The floor of a low pallet-carrying cart: it closes the chassis from below and carries the battery and electrics. Datum: cart centre on the floor's underside; x across, y along.
- Side plates: inner faces at x ±448.5. End panels: inner faces at y ±527, removable.
- Two upright cross members stand on the floor at y ±293 and join the side plates.
- Guide wheels of 60 mm pass through at (±438, ±455).
- A towing hook reaches a bar at (0, ±340) from below and needs 60 mm square. A hood welded to the floor shuts each bar off from the chassis.
- M18 sensors look down at (-90, -325) and (90, 325).
- 22 mm sockets sit at (90, -325) and (-90, 325).
- A forklift lifts the whole cart, 300 kg, from beneath, with its forks along y, between x 153 and 403 on each side.
- Grit and film about. 100 a year.

I fold the pan from one S235 sheet, 3.04 mm thick, laser cut with all its openings. Welded along both side plates and both cross members, it becomes the bottom of a box, which is what carries the cart on the forks; the sheet alone would sag.

Both ends turn up 30 mm. The lips stiffen the free edges and keep grit out, and they stop 1 mm short of the end panels, so these come off freely. The long sides stay flat, since the side plates stiffen them.

The guide wheels get openings in the side edges with 2 mm round the tread. The hook windows are 64 mm square with 5 mm corners, which pass a square of 61 mm. Corners of 8 mm would be too round: they pass only 59.3 mm, 0.7 mm less than the hook needs. Sensor and socket holes are 18.4 and 22.4 mm, 0.4 mm over their threads.

The part in CadQuery (millimetres):

```python
"""Belly pan."""

import cadquery as cq

T_SHEET = 3.04
T_SIDE = 9.53
SENSOR_HOLE = 18.4
LEDGE_X = 470
SIDE_X = 458
FACE_Y = 530  # half the cart's length
BACK_Y = FACE_Y - T_SHEET
PAN_LIP = 30
RESCUE_Y = 340
RESCUE_WINDOW = 64
RESCUE_SOCKET_AT = (90, -325)
TIE_EYE_AT = (-90, -325)  # the sensor that looks down
SIDE_IN = SIDE_X - T_SIDE
GUIDE_D = 60
GUIDE_GAP = 2
GUIDE_Y = 455
GUIDE_X = LEDGE_X - GUIDE_GAP - GUIDE_D / 2
SIDES = (-1, 1)


end = BACK_Y - 1
inside = (
    cq.Workplane("XY", origin=(0, 0, T_SHEET))
    .box(2 * SIDE_IN, 2 * (end - T_SHEET), PAN_LIP - T_SHEET, centered=(True, True, False))
    .edges("|X and <Z")
    .fillet(T_SHEET)
)
pan = (
    cq.Workplane("XY")
    .box(2 * SIDE_IN, 2 * end, PAN_LIP, centered=(True, True, False))
    .edges("|X and <Z")
    .fillet(2 * T_SHEET)
    .cut(inside)
)

windows = (
    cq.Workplane("XY")
    .pushPoints([(0, s * RESCUE_Y) for s in SIDES])
    .rect(RESCUE_WINDOW, RESCUE_WINDOW)  # passes a 61 mm square; the hook needs 60
    .extrude(T_SHEET)
    .edges("|Z")
    .fillet(5)
)
sensor_holes = (
    cq.Workplane("XY")
    .pushPoints([(s * TIE_EYE_AT[0], s * TIE_EYE_AT[1]) for s in SIDES])
    .circle(SENSOR_HOLE / 2)
    .extrude(T_SHEET)
)
socket_holes = (
    cq.Workplane("XY")
    .pushPoints([(s * RESCUE_SOCKET_AT[0], s * RESCUE_SOCKET_AT[1]) for s in SIDES])
    .circle(22.4 / 2)
    .extrude(T_SHEET)
)
guide_notches = (
    cq.Workplane("XY")
    .rarray(2 * SIDE_IN, 2 * GUIDE_Y, 2, 2)
    .rect(2 * (SIDE_IN - GUIDE_X) + GUIDE_D + 4, GUIDE_D + 4)
    .extrude(T_SHEET)
    .edges("|Z")
    .fillet(16)
)

result = pan.cut(windows).cut(sensor_holes).cut(socket_holes).cut(guide_notches)
```
